Something must keep a small gear from dropping off the pin that it turns on, in a display that a child puts together. The pin is 4.0 mm across, points down and is drawn ending 1.4 mm above a fixed floor. The carrier that it stands on is drawn 0.1 mm above its seat; in use it rests there, and the pin ends 1.3 mm above the floor. In its end is a hole 3.0 mm deep with crush ribs, made for a 2.0 mm peg. The gear has a 4.2 mm bore and, on its lower side, a counterbore 6.2 mm across and 1.3 mm deep. It must turn freely, and nothing may rub on the floor. The load is the gear's weight, well under a gram, plus knocks when the toy is dropped. 300,000 a year.

This is a headed peg, pushed in until its head meets the end of the pin. That stop sets the gear's freedom, whatever force a child uses.

The head is 5.2 mm across, midway between the gear's 4.2 mm bore and its 6.2 mm counterbore. It supports the gear on a 0.5 mm shoulder all round and keeps 0.5 mm clear outside. On a flat head the gear would reach 1.3 mm below the pin's end, and so touch the floor when the carrier rests on its seat. A thinner head would not lift it. So the head's face has a recess for the pin's end, 0.1 mm deep and 4.2 mm across, which leaves the 4.0 mm pin 0.1 mm all round. The rim stands 0.1 mm above the pin's end and lifts the gear, which then reaches 1.2 mm below it and clears the floor by 0.1 mm. The head is 1.2 mm thick at its rim and 1.1 mm under the pin, and clears the floor by 0.2 mm.

The shank is 2.0 mm across and 2.8 mm long, so it never bottoms in the 3.0 mm hole before the head seats. Its end is chamfered by 0.3 mm to find the hole. The hole's ribs do the gripping, and the plug stays plain. ABS is moulded in a tool parted at the head's face.

The part in CadQuery (millimetres):

```python
"""Planet plug."""

import cadquery as cq

LEAD = 0.3
SHAFT_D = 2
PLUG_HEAD = (5.2, 1.2)
PLUG_RECESS = (4.2, 0.1)  # takes the pin's end, so that the rim lifts the gear off the floor

seat = PLUG_HEAD[1] - PLUG_RECESS[1]  # meets the end of the pin

plug = (
    cq.Workplane("XY")
    .circle(PLUG_HEAD[0] / 2)
    .extrude(PLUG_HEAD[1])
    .faces(">Z")
    .workplane()
    .hole(*PLUG_RECESS)
)
shaft = (
    cq.Workplane("XY")
    .workplane(offset=seat)
    .circle(SHAFT_D / 2)
    .extrude(2.8)
    .faces(">Z")
    .chamfer(LEAD)
)

result = plug.union(shaft)
```
